Each wheel spring of a small indoor robot needs something at both ends to keep it in place while the wheel arm swings.
- Spring: 25 mm outside, 3 mm wire, so 19 mm inside; closed ends; 70 mm long as fitted.
- It stands between two flat faces 76 mm apart, one on the arm and one on a fixed block. Each face has an M4 thread on the spring's axis, midway across its width: 20 mm on the arm, 30 mm on the block.
- The arm tilts its end by up to 10.5° against the other.
- Force: 175 to 310 N, always pressing.
- Dry, indoors.
- Both ends should take the same piece: 8,000 a year.

The 6 mm left over between faces and spring is shared equally, so each seat has a 3 mm flange. At 25 mm across it carries the full width of the wire: 310 N on about 207 mm² is 1.5 MPa, which aluminium bears easily. The flange overhangs the 20 mm arm by 2.5 mm at each side, where it is 15 mm wide at the arm's edge. Even the whole 310 N at the rim of one overhang would bend it with only 310 × 2.5 / (15 × 3² / 6) = 34 MPa.

A spigot of 18.5 mm enters the coil with 0.25 mm to spare all round, and stands 6 mm high, two turns of wire, so that the tilting spring can't step off. Its rim is chamfered by 0.5 mm to find the coil.

A 4.5 mm hole down the middle takes the M4 screw, whose head sits on the spigot, inside the spring. Everything is round about one axis, so the seat is turned, drilled and parted off from bar in one chucking.

CAD program (CadQuery, mm):

```python
"""Spring seat."""

import cadquery as cq

SEAT_T = 3
SEAT_SPIGOT = (18.5, 6)
SPRING_D = 25

CLEAR = {3: 3.4, 4: 4.5, 5: 5.5, 6: 6.6}


def spigot_on_flange(d, length, flange_d, flange_t):
    return (
        cq.Workplane("XY")
        .circle(flange_d / 2)
        .extrude(-flange_t)
        .union(cq.Workplane("XY").circle(d / 2).extrude(length).faces(">Z").edges().chamfer(0.5))
    )


seat = spigot_on_flange(*SEAT_SPIGOT, SPRING_D, SEAT_T)
seat = seat.cut(
    cq.Workplane("XY", origin=(0, 0, -SEAT_T)).circle(CLEAR[4] / 2).extrude(SEAT_T + SEAT_SPIGOT[1])
)

result = seat
```
